A boom with a litter scoop swings about a fore-and-aft pin above a robot's hull. Please design the support for that pin, one off.

Everything is measured from the pin's axis and the middle of its length. The hull's top, 2 mm sheet that can be reached from below, is 13 mm under the axis. The boom's arm ends in a barrel 14 mm across. With the flanges of its bushes it is 35 mm long, and it needs a little end play. The pin is a shoulder screw with a 6 mm shoulder, 40 mm long, which must not clamp the support. A deck is 27 mm above, and a servo bracket 30 mm to one side.

The scoop hangs 290 mm to the side and may be dragged back with 10 N. The lift's servo stalls at 2 N m on a 7 mm crank, whose roller raises the arm 70 mm from the pin. With the scoop caught, this pulls the pin upwards with about 220 N. The place is sandy and salty.

Scoop drag is the load that bends the legs: 10 N x 290 mm, taken by two supports 37.6 mm apart, is 77 N on each, across the pin. So I stand two legs square to the pin, where their 14 mm width resists it. At the foot of a leg, 77 N x 11 mm over 65 mm³ is 13 MPa. The 10 N along the pin adds 12 MPa in the leg that takes it.

The load that decides is the lift of a caught scoop. Each leg then pulls up with about 110 N, 9.8 mm outside its screw. The floor bends most at the screw, where the 4.2 mm hole for the clinch nut leaves only 6.5 mm³. There, 110 N x 9.8 mm over 6.5 mm³ is about 165 MPa. 5052-H32 aluminium yields at about 190 MPa, so the floor holds, with little to spare.

One strip of 2 mm aluminium, laser-cut and folded twice, gives both legs and the floor. The legs are 35.6 mm apart inside, which leaves 0.6 mm of end play. Outside they measure 39.6 mm, so the 40 mm shoulder stays free.

Folding would shift holes cut beforehand. The 6 mm pin holes are therefore drilled and reamed in line afterwards, and plugged during anodising. Two holes in the floor, 18 mm apart, take M3 clinch nuts for screws from inside the hull.

CAD program (OpenSCAD, mm):

```openscad
// Pivot fork. About the pin, which lies along y.

$fn = 96;

SIDES = [-1, 1];  // front, rear
SHEET = 2;
BEND_R = 2;
M3_CLINCH_HOLE = 4.2;
HULL_TOP = 69;
PIVOT_Z = 82;
BARREL_L = 33;
BUSH_BORE = 6;
BUSH_FLANGE_T = 1;
END_PLAY = 0.6;
FORK_W = BARREL_L + 2 * (BUSH_FLANGE_T + SHEET) + END_PLAY;
FORK_DEPTH = 14;
FORK_SCREW_PITCH = 18;
ALONG_Y = [90, 0, 0];

FORK_LEG = (FORK_W - SHEET) / 2;
FORK_FLOOR = HULL_TOP - PIVOT_Z + SHEET / 2;

eps = 0.01;

// A filled trough with rounded bottom corners.
module trough(width, bottom, top, r) {
    hull() {
        for (side = SIDES)
            translate([side * (width / 2 - r), bottom + r])
                circle(r);
        translate([-width / 2, bottom + r])
            square([width, top - bottom - r]);
    }
}

// The section of the bent sheet.
module bent_section() {
    top = FORK_DEPTH / 2 + 1;
    difference() {
        trough(2 * FORK_LEG + SHEET, FORK_FLOOR - SHEET / 2, top, BEND_R + SHEET);
        trough(2 * FORK_LEG - SHEET, FORK_FLOOR + SHEET / 2, top + 1, BEND_R);
    }
}

// The outline of a leg, round about the pin.
module leg_outline() {
    hull() {
        circle(d = FORK_DEPTH);
        translate([-FORK_DEPTH / 2, FORK_FLOOR - SHEET])
            square([FORK_DEPTH, SHEET]);
    }
}

difference() {
    intersection() {
        rotate([90, 0, 90])
            linear_extrude(FORK_DEPTH + 2, center = true)
                bent_section();
        rotate(ALONG_Y)
            linear_extrude(FORK_W + 2, center = true)
                leg_outline();
    }
    rotate(ALONG_Y)
        cylinder(h = FORK_W + 2 * eps, d = BUSH_BORE, center = true);
    for (side = SIDES)
        translate([0, side * FORK_SCREW_PITCH / 2, FORK_FLOOR])
            cylinder(h = SHEET + 2 * eps, d = M3_CLINCH_HOLE, center = true);
}
```
